The sheet tray under a robot's wire feeder must not touch the arm electrically. If the feeder's own insulation fails, welding voltage could reach the tray, and your piece is what then stops it.

Four of them stand between tray and arm and keep these exactly 8 mm apart. Each stands on a milled pad 24 mm wide. An M8 screw runs through the middle with about 10 kN of clamping force. An insulating sleeve of 12 mm diameter round the screw reaches 4 mm down from the tray into your piece. The feeder weighs 5.5 kg and is shaken by every move of the arm; the joint mustn't settle and come loose. Warm air, dust and some spatter. 1,600 a year.

It has to insulate and also stay hard under a tight screw. Soft plastics creep and let the screw go slack; phenolic laminate does so far less, and it stands the warmth. The piece is a plain ring turned from rod and parted off.

The 12 mm bore takes the screw's sleeve and so centres the ring. Below the sleeve there are still 2 mm of air round the screw. Outside it is 20 mm, which stays within the 24 mm pad. With 0.5 mm chamfers the end faces have 170 mm², so the pressure is 10,000 / 170 = 59 MPa.

The height of 8 mm is also the path that a leak would have to take over dusty outer skin. The chamfers keep the laminate's edges from splitting.

The part in CadQuery (millimetres):

```python
"""Tray spacer. With the screw's insulating sleeve it is a second barrier, after the feeder's own insulation, between the welding voltage and the arm."""

import cadquery as cq

LEAD_IN = 0.5
FEEDER_PAD_Z = 80
TRAY_BUSH_HOLE = 12
TRAY_Z = 88

spacer = (
    cq.Workplane("XY")
    .circle(20 / 2)
    .extrude(TRAY_Z - FEEDER_PAD_Z)
    .edges("%CIRCLE")
    .chamfer(LEAD_IN)
    .cut(cq.Workplane("XY").circle(TRAY_BUSH_HOLE / 2).extrude(TRAY_Z - FEEDER_PAD_Z))
)

result = spacer
```
